We need a stiffener for the steel battery well in a delivery robot's base, one on each side of the battery. Take the middle of the well's floor as datum. The well is 314 mm long inside, its bends have a 3 mm inside radius, and its walls rise 117 mm to the shelves that carry the castors. Those castors bend the well lengthwise with 65 N m.

The battery is 170 mm wide, 308 mm long and 150 mm high, and warms up in use. Motor parts begin 130 mm from the centreline. A deck lies 253 mm above the floor; over the battery and the stiffeners it has an opening, 280 mm wide and 596 mm long, through which hands reach in. Cables run lengthwise past the battery, 190 to 246 mm up, and must be held off it. Make 600 a year.

A flat plate on edge is stiff in the direction in which the well bends, so the part is laser cut from 3 mm S235, which welds to the steel well. It all but fills the well: 313 mm long and 117 mm high. A folded well can come out 0.5 mm short, and a rib of the full 314 mm would jam in it. With 1 mm of play it goes in, and the welds bridge the gap. Corners cut off by 6 mm clear the bends.

Two slots of 90 × 45 mm let air reach the battery. At a slot the section modulus is still about 6450 mm³, so two ribs carry 65 N m at 5 MPa.

Two fingers, 20 mm wide and 220 mm apart, rise to 248 mm above the floor. They give the cables something to be tied to along their whole band of heights, and stop 5 mm below the deck's opening. Cut in one piece with the rib, they need no brackets. Left sharp, their cut edges would chafe cables and ties and cut hands, so the rib's whole outline is broken by 0.4 mm on both faces.

The part in FreeCAD (millimetres):

```python
"""Rib, drawn lying flat: x runs along the well, y up from its floor and z through the sheet.

The heights among the constants count from the ground, 38 mm below the well's floor.
"""

import FreeCAD as App
import Part
from FreeCAD import Vector

SIDES = (1, -1)
CASTOR_H = 155
STEEL = 3
WELL_Y = 160
WELL_Z = 35
WELL_TOP = WELL_Z + STEEL
FINGER_Y = 110
FINGER_W = 20
FINGER_TOP = 286
RIB_PLAY = 1  # a folded well can come out 0.5 short
EDGE_BREAK = 0.4  # on the outline, which cables and hands meet


def upright_edges(shape):
    return [e for e in shape.Edges if abs(e.CenterOfMass.z - STEEL / 2) < 0.01]


def slot(x, y, overall, width):
    r = width / 2
    c = overall / 2 - r
    wire = Part.Wire([
        Part.LineSegment(Vector(x - c, y - r, 0), Vector(x + c, y - r, 0)).toShape(),
        Part.Arc(Vector(x + c, y - r, 0), Vector(x + c + r, y, 0), Vector(x + c, y + r, 0)).toShape(),
        Part.LineSegment(Vector(x + c, y + r, 0), Vector(x - c, y + r, 0)).toShape(),
        Part.Arc(Vector(x - c, y + r, 0), Vector(x - c - r, y, 0), Vector(x - c, y - r, 0)).toShape(),
    ])
    return Part.Face(wire).extrude(Vector(0, 0, STEEL))


length, height = 2 * (WELL_Y - STEEL) - RIB_PLAY, CASTOR_H - WELL_TOP
rib = Part.makeBox(length, height, STEEL, Vector(-length / 2, 0, 0))
rib = rib.makeChamfer(2 * STEEL, upright_edges(rib))

for s in SIDES:
    finger = Part.makeBox(FINGER_W, FINGER_TOP - WELL_TOP - FINGER_W, STEEL,
                          Vector(s * FINGER_Y - FINGER_W / 2, FINGER_W, 0))
    rib = rib.fuse(finger.makeFillet(2 * STEEL, upright_edges(finger)))
rib = rib.removeSplitter()

for s in SIDES:  # air for the battery
    rib = rib.cut(slot(s * length / 4, height / 2, 90, 45))

sheet_faces = [f for f in rib.Faces if f.BoundBox.ZLength < STEEL / 2]
rib = rib.makeChamfer(EDGE_BREAK, [e for f in sheet_faces for e in f.OuterWire.Edges])

result = rib
Part.show(result)
```
